End segment for the two outer fingers of a robotic hand. Datum: its pin's axis x; z toward the tip, y toward the back; mm.
- Inner segment: tongue 12.4 wide, 15 radius round the pin, stop face at z 4 up to y 19. Its collar, wider than the tongue, ends at z −15.5. The joint bends 0–90°.
- Snap pin: 9 diameter. Its head, 7.4 × 14.5 (along z) × 2.5, seats at x 10.5. The other end is 8.4 diameter, with barbs 0.55 proud whose catching faces are at x −10.8.
- A 0.5 mm string comes up the palm side at y −10.4 and is tied here. It pulls up to 68 N and must be replaceable.
- Two latex bands, 1.2 thick, come from a post at y 19, z −11, and need 26 span.
- Length: 5 to 10 shorter than the inner fingers' tips, which reach 88.5 past their pins. Fingers stand 42.5 apart.
- Carries 100 g at z 17. Two a year.

The tip ends in a fork with a 13 mm slot round the tongue. Its stop at z 4 lands on the tongue's shoulder when the finger is straight, and its back edge is rounded for the bands. I make it reach 81 mm past the pin, 7.5 mm under the inner fingers, and about 27 mm wide, which leaves some 15 mm between neighbours.

The string needs an anchor that can be reached. A window 8 mm deep in the palm side ends at a small bar, with a cross recess beyond it, so the string passes under the bar and is knotted round it in the open. The bar is 3 mm thick, 4.6 mm along the finger and free over 6 mm. At 68 N it sees 68 × 6 / 4 = 102 N·mm, about 10 MPa, which PLA bears.

The pin's head sinks into a pocket that keeps it from turning, and its barbs catch in a counterbore opposite. The piece is printed palm side down, layers lengthwise. Its pad stands about 4.5 mm proud of the flat, so the flat needs support under it.

The part in FreeCAD (millimetres):

```python
"""Short fingertip."""

import math
import FreeCAD as App
import Part
from FreeCAD import Vector

LEAD_IN = 0.5
FAR = 300  # length of a cut that goes right through
FRONT = 9.5  # from a digit's base joint to its palm side
FORK = 13
HOOK_D, HOOK_HEAD, HOOK_H = 6, 8.5, 4.2  # posts for the elastics
ELASTIC, BAND_EDGE_R = 1.2, 1.5  # their section, and the radius of each edge that they bend over
WINDOW_DEPTH, WINDOW_R, BAR_T = 8, 1.8, 3
PAD_RAMP, PAD_BLEND = 40, 5  # degrees and radius, where a tip's flat runs out into its pad
PIN_D = 9
PIN_FLATS = 7.4
PIN_END = 8.4
PIN_BARB = 0.55
spine, pin_y, head_r, fork, stop_z, tip_hook_z = 23, 4, 15, 15, 4, 15
pin_grip, pin_head, tip_bands, tip_back = 10.5, 14.5, 2, 17.8
tip = [(-16, -16, 16, 12, 0.13), (-6, -17, 17.5, 13.3, 0.13), (20, -17.5, 17.5, 13.4, 0.12), (35, -17.5, 16, 13.2, 0.11), (45, -16.5, 14, 12.5, 0.09),
       (53, -14, 12, 11.8, 0.06), (62, -15.5, 8.5, 11.4, 0.03), (71, -18, 5.5, 11, 0), (80, -17.5, 2, 10, 0)]
tip_length, ceiling, window_top, recess = 88.5, 17, 33, (38.5, 45)
SHORTER = 7.5  # index and little finger


def block(x, y, z):
    """A box between three pairs of limits."""
    return Part.makeBox(abs(x[1] - x[0]), abs(y[1] - y[0]), abs(z[1] - z[0]), Vector(min(x), min(y), min(z)))


def rod(d, start, end):
    way = Vector(*end) - Vector(*start)
    return Part.makeCylinder(d / 2, way.Length, Vector(*start), way)


def bore(d, start, end):
    """A hole with a lead-in at its start."""
    start, r = Vector(*start), d / 2
    way = Vector(*end) - start
    length = way.Length
    way = way * (1 / length)
    lead_in = Part.makeCone(r + LEAD_IN, r, LEAD_IN, start, way)
    return lead_in.fuse(Part.makeCylinder(r, length - LEAD_IN, start + way * LEAD_IN, way))


def band_edge(y, z, way, half=FORK / 2):
    """What is taken off a stop's back edge at (y, z), to round it for the elastics; the stop looks along way in z."""
    corner = block((-half, half), (y - BAND_EDGE_R, y + BAND_EDGE_R), (z - BAND_EDGE_R, z + BAND_EDGE_R))
    y, z = y - BAND_EDGE_R, z - way * BAND_EDGE_R
    return corner.cut(rod(2 * BAND_EDGE_R, (-half, y, z), (half, y, z)))


def hook(root, bands=1):
    """A post for a set of elastics, standing toward +y on a foot that reaches down by root."""
    neck, top = bands * ELASTIC + 0.4, HOOK_H + (bands - 1) * ELASTIC
    points = [(0, -root), (HOOK_D / 2, -root), (HOOK_D / 2, neck), (HOOK_HEAD / 2, neck + (HOOK_HEAD - HOOK_D) / 2), (HOOK_HEAD / 2, top), (0, top), (0, -root)]
    profile = Part.Face(Part.makePolygon([Vector(x, y, 0) for x, y in points]))
    return profile.revolve(Vector(0, 0, 0), Vector(0, 1, 0), 360)


def section(z, front, back, half, taper):
    """A digit's section: a full oval, narrower toward the palm side."""
    swell = lambda v: math.copysign(abs(v) ** 0.68, v) if abs(v) > 1e-9 else 0
    turns = [math.radians(a + 90 * q) for q in range(1, 5) for a in (0, 14, 45, 76)]
    points = [Vector(half * swell(math.cos(t)) * (1 + taper * swell(math.sin(t))), (front + back) / 2 + (back - front) / 2 * swell(math.sin(t)), z) for t in turns]
    curve = Part.BSplineCurve()
    curve.interpolate(Points=points, PeriodicFlag=True, Parameters=[float(i) for i in range(len(points) + 1)])
    return Part.Wire([curve.toShape()])


def even(rows, count=26):
    """Sections at even steps, on curves through the given ones that never overshoot."""
    steps = [math.hypot(b[0] - a[0], max(abs(v - u) for u, v in zip(a[1:4], b[1:4]))) for a, b in zip(rows, rows[1:])]
    rates = [[(v - u) / h for u, v in zip(a, b)] for a, b, h in zip(rows, rows[1:], steps)]
    slopes = [rates[0], *([2 * p * q / (p + q) if p * q > 0 else 0 for p, q in zip(a, b)] for a, b in zip(rates, rates[1:])), rates[-1]]
    out = []
    for i in range(count):
        s, k = i * sum(steps) / (count - 1), 0
        while k < len(steps) - 1 and s > steps[k]:
            s, k = s - steps[k], k + 1
        t, h = s / steps[k], steps[k]
        out.append([(1 + 2 * t) * (1 - t) ** 2 * a + t * (1 - t) ** 2 * h * p + t * t * (3 - 2 * t) * b + t * t * (t - 1) * h * q
                    for a, b, p, q in zip(rows[k], rows[k + 1], slopes[k], slopes[k + 1])])
    return out


def domed(rows, length):
    """The rows, closed by a blunt dome that ends at length."""
    z, front, back, half, taper = rows[-1]
    middle, deep = (front + back) / 2, (back - front) / 2
    return rows + [(z + (length - z) * rise, middle - lean - deep * size, middle - lean + deep * size, half * size, taper)
                   for rise, size, lean in ((0.45, 0.88, 0.7), (0.75, 0.7, 1.1), (0.93, 0.45, 1.3), (1, 0.15, 1.4))]


def tip_window(front, top):
    """The round-floored window in a tip's palm side, its upper corners rounded."""
    window = block((-FORK / 2, FORK / 2), (front - WINDOW_DEPTH, front + WINDOW_DEPTH), (0, top))
    window = window.makeFillet(4, [e for e in window.Edges if e.BoundBox.ZLength > top / 2])
    return window.makeFillet(WINDOW_R, [e for e in window.Edges if e.CenterOfMass.z > top - 0.01])


head_side = 1

drop = lambda z: z - SHORTER * min(max((z - 10) / 45, 0), 1)
front, half = -FRONT - pin_y, FORK / 2
z0, z1 = (drop(z) for z in recess)
rows = domed([(drop(z), *rest) for z, *rest in tip], drop(tip_length))
piece = Part.makeLoft([section(*row) for row in even(rows)], True, False, False, 8)

# flat palm side, and the fork's round end
at = lambda y, z: Vector(-FAR, y, z)
ramp, diagonal = math.radians(PAD_RAMP), math.sqrt(0.5)
bend = z1 + 1
reach = PAD_BLEND * math.tan(ramp / 2)
pad_low = at(front, bend - reach)
pad_middle = at(front - PAD_BLEND * (1 - math.cos(ramp / 2)), bend - reach + PAD_BLEND * math.sin(ramp / 2))
pad_high = at(front - reach * math.sin(ramp), bend + reach * math.cos(ramp))
palm_end = at(front, -fork - front)
side = Part.Wire([
    Part.Arc(palm_end, at(front * diagonal, -fork - front + front * diagonal), at(0, -fork)).toShape(),
    Part.LineSegment(at(0, -fork), at(20 - fork, -fork)).toShape(),
    Part.Arc(at(20 - fork, -fork), at(20 - fork + fork * diagonal, -fork * diagonal), at(20, 0)).toShape(),
    *Part.makePolygon([at(20, 0), at(20, 100), at(front - 30, 100), at(front - 30, bend + 30 / math.tan(ramp)), pad_high]).Edges,
    Part.Arc(pad_high, pad_middle, pad_low).toShape(),
    Part.LineSegment(pad_low, palm_end).toShape(),
])
piece = piece.common(Part.Face(side).extrude(Vector(2 * FAR, 0, 0)))

slot = rod(2 * (head_r + 0.5), (half, 0, 0), (-half, 0, 0)).multiFuse([
    block((-half, half), (-FAR / 2, FAR / 2), (stop_z - FAR, stop_z)),
    block((-half, half), (-2 - FAR, -2), (ceiling - FAR, ceiling)),
]).removeSplitter()
piece = piece.cut(slot)
piece = piece.cut(band_edge(tip_back, stop_z, -1))

# window, cross recess, and the way under the bar that the string is tied round
piece = piece.cut(tip_window(front, drop(window_top)))
cross = block((-(FORK + 0.5) / 2, (FORK + 0.5) / 2), (front - 2, front + WINDOW_DEPTH), (z0, z1))
cross = cross.makeFillet(WINDOW_R, [e for e in cross.Edges if e.BoundBox.YLength > 1])
piece = piece.cut(cross)
piece = piece.cut(block((-3, 3), (front + BAR_T, front + WINDOW_DEPTH - 1), (ceiling, z0 + 1)))

# the pin's bore, the pocket of its head and the seat of its barbs
piece = piece.cut(bore(PIN_END + 0.2, (-head_side * half, 0, 0), (-head_side * FAR, 0, 0)))
piece = piece.cut(rod(PIN_D + 0.2, (0, 0, 0), (head_side * FAR, 0, 0)))
piece = piece.cut(block((head_side * pin_grip, head_side * FAR), (-PIN_FLATS / 2 - 0.2, PIN_FLATS / 2 + 0.2), (-pin_head / 2 - 0.2, pin_head / 2 + 0.2)))
piece = piece.cut(rod(PIN_END + 2 * PIN_BARB + 1, (-head_side * pin_grip, 0, 0), (-head_side * FAR, 0, 0)))
piece = piece.fuse(hook(3, tip_bands).translated(Vector(0, spine - pin_y, tip_hook_z)))

result = piece.removeSplitter()
Part.show(result)
```
